Four arms of a folding drone each turn on one pin; please design it. All four hinges take the same piece, so 400,000 a year.

Measure from the face that the pin's lower end bears on, at the bottom of a 3.7 mm counterbore in the body. The counterbore is over 1.7 mm deep all round in the rear hinges, but in the front ones only 0.16 mm on its outer side. From there the pin passes up through 2.05 mm holes in the body, two steel cams and the arm's root. The root's top face is at 11.44 mm. A spring inside pushes body and root apart with 20 N at rest and 35 N in mid-swing; the pin must hold them together. Over the root there is room for a retainer 4.6 mm across and 0.45 mm high. Above that a blind 2.05 mm socket steadies the tip; it starts at 12.04 mm at the latest and ends at 13.55 mm.

The rotor tips the arm with up to 100 N·mm. The arm is folded 5,000 times, outdoors, with grease.

One end can be fixed, but the other must be closed after assembly. So the pin has a head below and a groove for a 1.5 mm E-clip above.

I take 420 stainless steel: it resists weather, and it hardens for 5,000 folds against steel cams. The head is upset cold in one blow, the groove is turned, and the pin is then hardened.

The shank is 2.0 mm. Even if it carried the whole 100 N·mm in bending, the stress would be 32 x 100 / (π x 2³) = 127 MPa. At the 1.5 mm groove, 35 N pulls with 35 / 1.77 = 20 MPa.

The head is 3.4 x 0.7 mm. At the rear it drops into the counterbore; in front it stands out by up to 0.7 - 0.16 = 0.54 mm, which doesn't weaken its hold. The groove runs from 11.41 to 11.86 mm, so a 0.4 mm clip bears on the root. The pin is 13.4 mm long under its head, which leaves 0.15 mm at the socket's end, and a 0.2 mm chamfer finds the holes.

CAD program (CadQuery, mm):

```python
"""Hinge pin."""

import cadquery as cq

PIN_D = 2.0
PIN_L = 13.4
PIN_HEAD = 3.4
PIN_HEAD_H = 0.7
PIN_POINT = 0.2
CLIP_GROOVE = 1.5
CLIP_T = 0.4
CLIP_AT = 11.45
PIN_GROOVE = (CLIP_AT - 0.04, CLIP_AT + CLIP_T + 0.01)


head = cq.Workplane("XY").circle(PIN_HEAD / 2).extrude(-PIN_HEAD_H).faces("<Z").edges().fillet(0.25)
shank = cq.Workplane("XY").circle(PIN_D / 2).extrude(PIN_L).faces(">Z").edges().chamfer(PIN_POINT)
groove = (
    cq.Workplane("XY", origin=(0, 0, PIN_GROOVE[0]))
    .circle(PIN_D)
    .circle(CLIP_GROOVE / 2)
    .extrude(PIN_GROOVE[1] - PIN_GROOVE[0])
)
pin = head.union(shank).cut(groove)

result = pin
```
